- One of four legs under a vacuum transfer chamber and the gas equipment above it, about 2,000 kg together.
- Each stands upright between two level steel plates, 844 mm apart, and is welded to both. Leg axes are at x and y = ±430 from the stand's centre.
- The lower plate ends at ±500.
- An M24 levelling spindle comes up through that plate on the leg's axis and may stand 7 mm proud.
- Worst case: an earthquake of 0.94 g sideways.
- Painted, indoors; 240 a year.

Weight alone is 5 kN a leg. The earthquake decides: 2,000 x 9.81 x 0.94 = 18.4 kN sideways, or 4.6 kN a leg. A leg held at both ends bends with 4.6 x 0.844 / 2 = 1.9 kN m.

Square tube of 76.2 x 3 with rounded corners has a section modulus of 19,800 mm³, so the bending stress is about 98 N/mm². The equipment's tilting adds some 20 by estimate. S235 has ample reserve for that, it is cheap, and it welds well.

The tube also has to be hollow, because the foot's spindle ends inside it. That lets leg and foot share one axis, so the weight goes straight down. Its outer face is at 468, which leaves 32 mm of plate for the weld.

The leg is a plain length of 844 mm, sawn square at both ends. It needs no further machining.

The part in CadQuery (millimetres):

```python
"""Stand leg. The origin is on the leg's own axis, at its lower end; z points up."""

import cadquery as cq

PLATE_10 = 9.53
PLATE_13 = 12.7
BOX, BOX_WALL = 50.8, 3  # the lower plate's thickness, and the leg's wall
TM_Z = (970, 1180)
FLOOR_UNDER = 110 - PLATE_10
BEAM_H = 38.1
STAND_Z = FLOOR_UNDER - BEAM_H
LEG = 76.2
STAND_DECK = STAND_Z + BOX


def box_tube(side, length):
    bore_side = side - 2 * BOX_WALL
    bore = cq.Workplane("XY").rect(bore_side, bore_side).extrude(length).edges("|Z").fillet(BOX_WALL)
    return cq.Workplane("XY").rect(side, side).extrude(length).edges("|Z").fillet(2 * BOX_WALL).cut(bore)


leg = box_tube(LEG, TM_Z[0] - PLATE_13 - STAND_DECK)

result = leg
```
